An electric screwdriver stands upright in front of a vertical slide, with its bit pointing down. Needed: the part that carries it, and also the slide of the nozzle round the bit. Measure from the bit's axis, y toward the machine, and from the driver's seating face.

- Driver: 60 mm square, pilot 50 mm across and 3 mm long, M4 threads on a 49.5 mm square. A 17 mm hub turns below it.
- Slide plate: 10 mm thick, 52 mm wide, y 80 to 90, standing on the seating face's level. M5 threads at x −12, 0 and 12, 4 mm pins at x ±21, all at y 85.
- Nozzle bracket hangs below: top 22 × 8 mm, y 30 to 38, M4 threads at x ±7 and a 4 mm pin at x 0, y 34. It must stay square to the driver.
- A fixed cover's front is at y 40. Behind it only 56 mm of width is free.
- Load: 5 kg on the bit's axis.

Bit and nozzle have to line up, so one piece locates both: a 10 mm plate of 6061-T6, milled from two sides.

On top, a 50.1 mm recess, 3.5 mm deep, centres the driver's pilot, and a 19 mm hole clears the turning hub by 1 mm all round. Underneath, a pocket 1.5 mm deep and 8.05 mm wide keeps the nozzle bracket square, while its pin centres it. The bracket's screws are sunk from above.

The front is as wide as the driver. At y 38, 2 mm before the cover, it narrows to 52 mm and passes the opening with 2 mm on each side. Corner radii of 7 mm ease the step.

The load of 49 N at 80 mm from the slide plate bends the neck with 3.9 N m: 4.5 MPa, and a sag of about 0.03 mm. Two dowel holes and three screw holes fix the rear end.

CAD program (CadQuery, mm):

```python
"""Shelf."""

import cadquery as cq


def both(*sizes, about=0):
    return [about + side * size for size in sizes for side in (-1, 1)]


def grid(firsts, seconds):
    return [(x, y) for x in firsts for y in seconds]


CLEARANCE = {3: 3.4, 4: 4.5, 5: 5.5, 6: 6.6, 8: 9}
CAP_HEAD = {3: 5.5, 4: 7, 5: 8.5, 6: 10, 8: 13}
LEAD_IN = 0.3
SLIP = 0.05
RIDE = 27
CARRIAGE_T = 10
HEAD_Y = 398
TOOL_HALF = 26
TOOL_Y = 281
DRIVER_W = 60
DRIVER_PILOT = 50
DRIVER_HOLES = grid(both(24.75), both(24.75))  # 60 frame: 70 pitch circle
SHELF_T, SHELF_REAR = 10, 92
SHELF_SCREW_X, SHELF_DOWEL_X, SHELF_SCREW_Y = (-12, 0, 12), both(21), HEAD_Y - RIDE - CARRIAGE_T / 2 - TOOL_Y
HUB = (17, -24)
BRACKET_W = 22
BRACKET_Y = (30, 38)
BRACKET_SCREWS, BRACKET_DOWEL, BRACKET_TOP = grid(both(7), [sum(BRACKET_Y) / 2]), (0, sum(BRACKET_Y) / 2), 1.5 - SHELF_T

half, neck = DRIVER_W / 2, BRACKET_Y[1]
right = [(half - 4, -half), (half, 4 - half), (half, neck - 4), (TOOL_HALF, neck), (TOOL_HALF, SHELF_REAR)]
shelf = (
    cq.Workplane("XY")
    .polyline(right + [(-x, y) for x, y in right[::-1]])
    .close()
    .extrude(-SHELF_T)
    .edges("|Z")
    .filter(lambda e: abs(e.Center().y - neck) < 1)
    .fillet(7)
)

# driver pilot with a lead-in
shelf = (
    shelf.pushPoints([(0, 0)])
    .circle((DRIVER_PILOT + 0.1) / 2)
    .cutBlind(-3.5)
    .faces(">Z")
    .edges(cq.selectors.NearestToPointSelector((0, 0, 0)))
    .chamfer(LEAD_IN)
)
shelf = shelf.pushPoints([(0, 0)]).hole(HUB[0] + 2)
shelf = shelf.pushPoints(DRIVER_HOLES).hole(CLEARANCE[4])

# this pocket squares the nozzle bracket, and a dowel centres it
pocket = (
    cq.Workplane("XY", origin=(*BRACKET_DOWEL, -SHELF_T))
    .box(BRACKET_W + 8, BRACKET_Y[1] - BRACKET_Y[0] + SLIP, SHELF_T + BRACKET_TOP, centered=(True, True, False))
    .edges("|Z")
    .fillet(3.5)
)
shelf = shelf.cut(pocket)

# dowel holes with a lead-in
dowel = 4 + SLIP
shelf = shelf.pushPoints(grid(SHELF_DOWEL_X, [SHELF_SCREW_Y])).cskHole(dowel, dowel + 2 * LEAD_IN, 90)
shelf = shelf.pushPoints(BRACKET_SCREWS).cboreHole(CLEARANCE[4], CAP_HEAD[4] + 1, 4)
shelf = shelf.pushPoints(grid(SHELF_SCREW_X, [SHELF_SCREW_Y])).hole(CLEARANCE[5])

pocket_floor = cq.Workplane(cq.Plane((*BRACKET_DOWEL, BRACKET_TOP), (1, 0, 0), (0, 0, -1)))
shelf = shelf.copyWorkplane(pocket_floor).pushPoints([(0, 0)]).cskHole(dowel, dowel + 2 * LEAD_IN, 90)

result = shelf
```
